Two adjustable end stops of a swivel drive are clamped to this plate. Datum: its seat on the housing, z rearward.

- Housing: recess Ø17 × 1 in front; M2 threads at R11.5, 135° and 315°, for the plate's own screws.
- Shaft Ø4 passes; its circlip reaches R4.1 and z 0.
- Stops sit at z 3.3, on feet 60° wide and 1 high, R3.15 to R9.75. Each moves 90° about the axis, from 0° to 90° and from 180° to 270°, and must stay square.
- Each is clamped by an M2.5 screw at R5.4 with a nut 2 thick below, R3.1 to R7.5 and 4.6 wide, at 1,580 N. Blows reach 0.7 N m.
- A cover ring, bore Ø21.6, seats at z 3.3 and needs centring. Its M2 screws pass at R12.5, 45° and 225°.
- Dowel Ø2.5 × 8, R12.6, 205°, held here and proud both ways.
- A lever sweeps above z 4.5.
- Outside at most Ø29.8. 5,000 a year.

The nut presses on two narrow ledges beside the slot, about 6.8 mm² in all, so 1,580 N makes some 230 MPa. That is too near the yield of aluminium for a clamp that gets reset. Free-cutting steel takes it and turns quickly. The plate is then milled, drilled and zinc plated.

Two ridges 1 mm high form a track from Ø6.2 to Ø19.6, with 0.05 mm of play at each edge of a foot, which keeps the stops square. The outer ridge, Ø21.56, also centres the cover ring. Both stay at least 0.2 mm under the lever.

Below the track a Ø15.2 recess leaves a 1.1 mm web. The foot above and the nut below squeeze this web directly, so it hardly bends. The recess also houses the nuts. Two arc slots, 2.7 mm wide and 90° long, let the clamp screws travel. The plate's own screws are counterbored below the ring's seat.

The part in build123d (millimetres):

```python
"""Stop plate."""

import math
from build123d import *

SEAM = 0.1  # edges where the round sections meet
LEAD = 0.3  # lead-in chamfers
PLAY = 0.04
M2_CLEAR = 2.2
M2_5_CLEAR = 2.7
SWING = 90
BODY_D = 29.4
SCREW_R = 12.5
RECESS_D = 17
KIT_ANGLES = (45, 225)
DOWEL_R = 12.6
DOWEL_ANGLE = 205
DOWEL_SEAT = 2.48
PLATE_T = 3.3
PILOT_H, WEB_T, NUT_ROOM_D, PLATE_PASS = 0.8, 1.1, 15.2, 4.6
TRACK_IN, TRACK_OUT, RIDGE_H = 6.2, 19.6, 1  # the stops' track between two ridges, of which the outer centres the ring
PLATE_SCREW_R, PLATE_ANGLES, COUNTERBORE_D, COUNTERBORE_H = 11.5, (135, 315), 4.2, 2.1
LEVER_ANGLE = 135
CLAMP_R = 5.4
STOP_LEAD = 45  # degrees from the lever to a stop that it touches
RING_BORE = 21.6
STOP_OPEN = STOP_LEAD + SWING


def around(radius, angles, z=0):
    """Places on a circle about the axis, each with its x pointing outward."""
    return [Rot(Z=angle) * Pos(radius, 0, z) for angle in angles]


def section(*corners):
    """Half section for a revolve, from (diameter, z) corners."""
    with BuildSketch(Plane.XZ) as half:
        Polygon(*[(d / 2, z) for d, z in corners], align=None)
    return half.sketch


def rims(builder, *places):
    """The circular edges about the axis at (diameter, z)."""
    circles = [e for e in builder.edges().filter_by(GeomType.CIRCLE) if math.hypot(e.arc_center.X, e.arc_center.Y) < 1e-4]
    return [e for e in circles if any(abs(2 * e.radius - d) < 1e-4 and abs(e.arc_center.Z - z) < 1e-4 for d, z in places)]


def arc_slot(radius, width, start, end, z=0):
    with BuildSketch(Plane.XY.offset(z)) as slot:
        SlotArc(Edge.make_circle(radius, start_angle=start, end_angle=end), width)
    return slot.sketch


pilot_d, ridge_d, web, top = RECESS_D - PLAY, RING_BORE - PLAY, PLATE_T - WEB_T, PLATE_T + RIDGE_H
with BuildPart() as plate:
    revolve(section((NUT_ROOM_D, -PILOT_H), (pilot_d, -PILOT_H), (pilot_d, 0), (BODY_D, 0), (BODY_D, PLATE_T),
                    (ridge_d, PLATE_T), (ridge_d, top), (TRACK_OUT, top), (TRACK_OUT, PLATE_T), (TRACK_IN, PLATE_T),
                    (TRACK_IN, top), (PLATE_PASS, top), (PLATE_PASS, web), (NUT_ROOM_D, web)), Axis.Z)
    chamfer(rims(plate, (BODY_D, 0), (BODY_D, PLATE_T)), SEAM)
    chamfer(rims(plate, (pilot_d, -PILOT_H), (ridge_d, top)), LEAD)
    for start in (LEVER_ANGLE + STOP_LEAD, LEVER_ANGLE - STOP_OPEN):
        extrude(arc_slot(CLAMP_R, M2_5_CLEAR, start, start + SWING), PLATE_T, both=True, mode=Mode.SUBTRACT)
    with Locations(*around(PLATE_SCREW_R, PLATE_ANGLES, top)):
        CounterBoreHole(M2_CLEAR / 2, COUNTERBORE_D / 2, RIDGE_H + COUNTERBORE_H)
    with Locations(*around(SCREW_R, KIT_ANGLES)):
        Hole(M2_CLEAR / 2)
    with Locations(*around(DOWEL_R, [DOWEL_ANGLE])):
        Hole(DOWEL_SEAT / 2)

result = plate.part
```
